The worktop of a sheet router is made up of 26 equal pieces laid one behind another, each 100 mm of its length; we need 3,900 a year. In front of the first lies a narrow trim with the same rear edge, screwed down in the same way. Clamps with M8 T-bolts must slide across the machine in DIN 650 slots with a 10 mm mouth, one every 100 mm. Measured from the machine's middle, level steel bearers support the piece at 0, ±330 and ±665 mm, with M5 threads at 0 and ±665 mm below each slot; the gantry's uprights pass at ±771 mm. Each piece carries about 310 N, evenly spread, and a plastic strip of 1300 x 90 x 5 mm is glued on top, in wood dust.

At 3,900 pieces, or 5.6 km a year, a die pays, and an extrusion in 6063-T6 brings its slot without milling. The piece is 20 mm high and sawn to 1,440 mm, which overhangs the outer bearers and clears the uprights. Two hollows with 3 mm walls and 2.5 mm skins keep it light and flat over spans of about 330 mm.

Each piece ends in the floor of a T-slot, and the next piece forms the slot's far wall. Behind the last piece that wall is missing, so its floor takes screws but no clamps; with the trim in front there are still 26 whole slots. A toe on that next piece slips under a ledge here, so one row of three screws holds down two pieces. The toe has 0.2 mm of height to spare and the lap 0.5 mm sideways, so that 26 pieces go together.

The slot is 18 mm wide under 4 mm lips. A groove 3 mm deep in its floor takes the M5 button heads, 2.75 mm high, so T-bolts slide over them. After drilling, the piece is anodised.

The model, in FreeCAD:

```python
"""Table section."""

import FreeCAD as App
import Part
from FreeCAD import Vector

CLEAR = {3: 3.4, 4: 4.5, 5: 5.5, 6: 6.6, 8: 9, 10: 11}
RISER_X = 665
SLOT_PITCH = 100
SECTION_L = 1440
SECTION_H = 20
SLOT_MOUTH, SLOT_ROOM, SLOT_LIP, SLOT_FLOOR, SECTION_WALL = 10, 18, 4, 5, 3  # DIN 650 T-slot 10, for M8 bolts
HEAD_GROOVE = 3  # the table screws' heads lie in it, under the T-bolts' way
LAP_PLAY = 0.5  # sideways, where one section laps the next
TABLE_SCREW_XS = (-RISER_X, 0, RISER_X)


def row(count, pitch):
    return [(k - (count - 1) / 2) * pitch for k in range(count)]


def prism(points, start, end):
    """An outline of (y, z) points extruded along x."""
    corners = [Vector(start, y, z) for y, z in points]
    face = Part.Face(Part.makePolygon(corners + corners[:1]))
    return face.extrude(Vector(end - start, 0, 0))


def oblong(width, height, u=0, v=0):
    return [(u + a * width / 2, v + b * height / 2) for a, b in ((-1, -1), (1, -1), (1, 1), (-1, 1))]


def section_outline(front):
    """A table section from its front edge to the floor of the T-slot behind it, which laps the next section's toe."""
    wall, lip, under, ledge = -SLOT_ROOM / 2, -SLOT_MOUTH / 2, SECTION_H - SLOT_LIP, SLOT_FLOOR + HEAD_GROOVE
    return [*front, (-lip - LAP_PLAY, 0), (-lip - LAP_PLAY, 2.6), (-wall - LAP_PLAY, 2.6), (-wall - LAP_PLAY, ledge), (-lip, ledge), (-lip, SLOT_FLOOR),
            (lip, SLOT_FLOOR), (lip, ledge), (wall, ledge), (wall, under), (lip, under), (lip, SECTION_H)]


def table_profile():
    wall, lip, under = SLOT_ROOM / 2 - SLOT_PITCH, SLOT_MOUTH / 2 - SLOT_PITCH, SECTION_H - SLOT_LIP
    room = (SLOT_PITCH - SLOT_ROOM - 3 * SECTION_WALL) / 2
    front = [(lip, SECTION_H), (lip, under), (wall, under), (wall, 2.4), (lip, 2.4), (lip, 0)]
    hollows = [oblong(room, SECTION_H - 5, y - SLOT_PITCH / 2, SECTION_H / 2) for y in row(2, room + SECTION_WALL)]
    return section_outline(front), hollows


outline, hollows = table_profile()
part = prism(outline, -SECTION_L / 2, SECTION_L / 2)
cuts = [prism(hollow, -SECTION_L / 2, SECTION_L / 2) for hollow in hollows]
cuts += [Part.makeCylinder(CLEAR[5] / 2, SLOT_FLOOR, Vector(x, 0, 0)) for x in TABLE_SCREW_XS]

result = part.cut(cuts)
Part.show(result)
```
